- Service staff take this cover off the back of a CO2 incubator to reach its mains and control electrics.
- Datum: housing's rear edge, cabinet's centre (x) and bench (z), mm.
- It fits between side walls 738 apart, under a roof at z = 1,018, and stands on a ledge at z = 92 that reaches 15 forward. It may not project behind the housing.
- M4 screws come through both walls, 14 ahead of the rear edge, at z = 120, 520 and 920.
- The nearest part inside ends 16 ahead of the rear edge, at x = -70, z = 290.
- Heat to let out by natural draught: about 20 W from the electronics, and 90 W through the insulation while the chamber is at 180 °C (0.06 W/mK x 0.47 m² / 50 mm x 160 K).
- No finger may reach the mains parts.
- One person lifts it off. It needs an M4 earth stud at (60, 125).
- 1,500 a year.

Heat has to leave without a fan, so the cover has two rows of slots 770 mm apart in height: cool air enters below and warm air leaves above. Each row has 50 slots of 40 x 4 mm, about 78 cm² open. At 4 mm wide they keep fingers out.

So many equal holes suit a turret punch. The sheet is 1 mm DC01, punched from outside so that the burr lies inside, then folded and powder coated.

All four edges turn forward by 25 mm. The lower one stands on the ledge, which bears the weight while the screws go in. The side ones have 5.4 mm holes for pressed-in M4 nuts. At 737 x 925 mm the cover has 0.5 mm of play a side and 1 mm under the roof.

It weighs about 6 kg and lies flush, with no edge to grip. Two 40 mm holes take recessed finger cups. They sit 225 mm above its middle, so it hangs upright when carried.

The part in CadQuery (millimetres):

```python
"""Rear cover. y runs backward from the housing's front, so the brief's datum, the rear edge, is at y = 713."""

import cadquery as cq

WIDTH, HEIGHT, FOOT = 740, 1020, 20
DEPTH = 713
THIN = 1
HALF, MIDDLE = WIDTH / 2, (HEIGHT + FOOT) / 2
INNER = HALF - THIN
CEILING = HEIGHT - 2 * THIN
LIP_Z = 92
VENT = (40, 4)
VENT_PITCH = 10
VENTS = 50
VENT_ZS = (170, 940)
PULL_D, PULL_X, PULL_Z = 40, 290, 780  # finger cups in the rear cover
SLIP = 0.5  # play a side of a panel that slides into another
COVER_EARTH_AT = (60, 125)

COVER_SCREWS = [(DEPTH - 14, z) for z in (120, MIDDLE, 920)]
PULLS = [(x, PULL_Z) for x in (-PULL_X, PULL_X)]


def channel(plane, width, deep, t):
    """The section of a U that opens upwards; inside radius t."""
    x = width / 2
    return (
        cq.Workplane(plane)
        .moveTo(-x, deep)
        .lineTo(-x, 2 * t)
        .tangentArcPoint((-x + 2 * t, 0), relative=False)
        .lineTo(x - 2 * t, 0)
        .tangentArcPoint((x, 2 * t), relative=False)
        .lineTo(x, deep)
        .lineTo(x - t, deep)
        .lineTo(x - t, 2 * t)
        .tangentArcPoint((x - 2 * t, t), relative=False)
        .lineTo(-x + 2 * t, t)
        .tangentArcPoint((-x + t, 2 * t), relative=False)
        .lineTo(-x + t, deep)
        .close()
    )


def tray(w, h, deep, t):
    """A sheet on z = 0 with four edges folded up."""
    sides = channel("XZ", w, deep, t).extrude(h / 2 - 2 * t, both=True)
    ends = channel("YZ", h, deep, t).extrude(w / 2 - 2 * t, both=True)
    return sides.union(ends)


part = (
    tray(2 * (INNER - SLIP), CEILING - LIP_Z - 2 * SLIP, 25, THIN)
    .rotate((0, 0, 0), (1, 0, 0), 90)
    .translate((0, DEPTH, (LIP_Z + CEILING) / 2 - SLIP))
)

back = cq.Workplane("XZ", origin=(0, DEPTH, 0))
for z in VENT_ZS:
    vents = (
        cq.Workplane("XZ", origin=(0, DEPTH, z))
        .rarray(VENT_PITCH, 1, VENTS, 1)
        .slot2D(*VENT, angle=90)
        .extrude(THIN)
    )
    part = part.cut(vents)

part = part.cut(cq.Workplane("YZ").pushPoints(COVER_SCREWS).circle(5.4 / 2).extrude(HALF, both=True))
part = part.cut(back.pushPoints(PULLS).circle(PULL_D / 2).extrude(5, both=True))
part = part.cut(
    cq.Workplane("XZ", origin=(0, DEPTH, 0)).pushPoints([COVER_EARTH_AT]).circle(4 / 2).extrude(5, both=True)
)

result = part
```
